Copper coils at 460 V lie in the slots of a small motor's stator, and this part keeps them off the iron. The core is 60 mm long. Each slot runs from a radius of 41 mm, where it is 6.4 mm wide, to a floor at 53.3 mm, where it is 9.6 mm wide with corners of 1.2 mm; toward the bore a wedge closes it. The coils turn aside 4 mm beyond each end of the core. Wires are drawn in by hand, and the finished stator is dipped in varnish. Each motor has 24 slots, which makes 36,000 pieces a year.

At 36,000 a year the piece should come off a sheet in one stroke. I cut it from polyester film on a steel-rule die and fold it hot over a former, so it keeps its shape while the wires go in.

It covers both flanks and the floor and stays open toward the bore, where the wedge takes over. Film of 0.2 mm sees 460 / 0.2 = 2.3 kV/mm even at the full line voltage, well within polyester's strength, and takes little room from the copper. Its outside follows the slot, corners included, with 0.02 mm left for varnish.

The core's sharp end edges are where wires get hurt, so the liner is 66 mm long and stands out 3 mm at each end. That stops 1 mm short of where the coils turn aside.

The model, in FreeCAD:

```python
"""Slot liner. Folded film between the coils and the iron"""

import math
import FreeCAD as App
import Part
from FreeCAD import Vector

STATOR_L = 60
SLOTS = 24
SLOT_R = (41, 53.3)
SLOT_W = 6.4
SLOT_CORNER = 1.2
LINER_T = 0.2
LINER_CUFF = 3
VARNISH = 0.02
LINER_L = STATOR_L + 2 * LINER_CUFF


def tan(degrees):
    return math.tan(math.radians(degrees))


def slot_half(r, inset=0.0):
    """Half a slot's width at a radius; the teeth between the slots have parallel flanks."""
    return SLOT_W / 2 + (r - SLOT_R[0]) * tan(180 / SLOTS) - inset


def slot_room(low, inset=0.0):
    """A stator slot from a radius to its floor, as long as the liner, less an inset from flanks and floor."""
    high = SLOT_R[1] - inset
    near, far = slot_half(low, inset), slot_half(high, inset)
    z = -LINER_L / 2
    corners = [Vector(low, -near, z), Vector(high, -far, z), Vector(high, far, z), Vector(low, near, z)]
    room = Part.Face(Part.makePolygon(corners + corners[:1])).extrude(Vector(0, 0, LINER_L))
    # the two long edges at the floor
    floor_edges = [e for e in room.Edges
                   if abs(e.CenterOfMass.x - high) < 0.01 and abs(e.CenterOfMass.z) < 0.01]
    return room.makeFillet(SLOT_CORNER - inset, floor_edges)


liner = slot_room(SLOT_R[0] + LINER_T, VARNISH).cut(slot_room(SLOT_R[0], VARNISH + LINER_T))

result = liner
Part.show(result)
```
